For cleaning, a 0.2 kg aluminium block is drawn straight up out of a close-fitting collar, 32 mm deep with 0.4 mm of air a side, so fingers can't grip it. Its top face has an M5 thread, 10 mm deep, about 10 mm off the centre. Provide the hand tool that comes with each heater, 3,000 a year: it is screwed in by hand, must let the user keep the block level, and gets wet with water and ethanol.

Pulling 2 N needs hardly any strength; grip and squareness decide the shape. The tool is a plain rod 6.35 mm thick and 100 mm long above its threaded end, turned from standard bar in stainless 303, which cuts freely and stands the cleaning. The far end has a straight knurl for wet fingers, 12 mm long: 25 grooves, 0.8 mm apart and 0.25 mm deep. With a friction of about 0.2 wet against 0.5 dry, wet fingers could turn a smooth end with only 0.4 of the torque that dry ones may have tightened it with. The grooves run lengthwise because turning needs the hold; the pull takes only a 5 N pinch, as 2 x 0.2 x 5 N = 2 N.

The thread is off the centre, so the block's weight turns it with 2 N x 10 mm = 20 N mm. A shoulder answers that: the full rod diameter seats on the block's top face and holds it square, and the hand steadies the long shank.

Below the shoulder come a 2 mm relief, 3.8 mm thick, and 6 mm of M5 thread. The relief lets the thread run out, so that the shoulder closes fully. The whole end is 8 mm long and cannot bottom in the 10 mm thread. Both ends have 0.6 mm chamfers.

The model, in CadQuery:

```python
"""Lifting rod."""

import cadquery as cq

LIFT_D = 5
ROD_D = 6.35
ROD_L = 100
ROD_THREAD = 8
ROD_NECK = 3.8
ROD_RELIEF = 2
ROD_BREAK = 0.6
ROD_KNURL = 12  # length, from the far end
KNURL_TEETH = 25  # 0.8 pitch
KNURL_DEEP = 0.25

rod = (
    cq.Workplane("XY")
    .circle(ROD_D / 2)
    .extrude(ROD_L)
    .faces("<Z")
    .workplane()
    .circle(ROD_NECK / 2)
    .extrude(ROD_RELIEF)
    .faces("<Z")
    .workplane()
    .circle(LIFT_D / 2)
    .extrude(ROD_THREAD - ROD_RELIEF)  # M5
    .faces("<Z or >Z")
    .edges()
    .chamfer(ROD_BREAK)
    .faces(">Z")
    .workplane()
    .polarArray(ROD_D / 2, 90, 360, KNURL_TEETH)
    .polygon(4, 2 * KNURL_DEEP)
    .cutBlind(-ROD_KNURL)  # straight knurl
)

result = rod
```
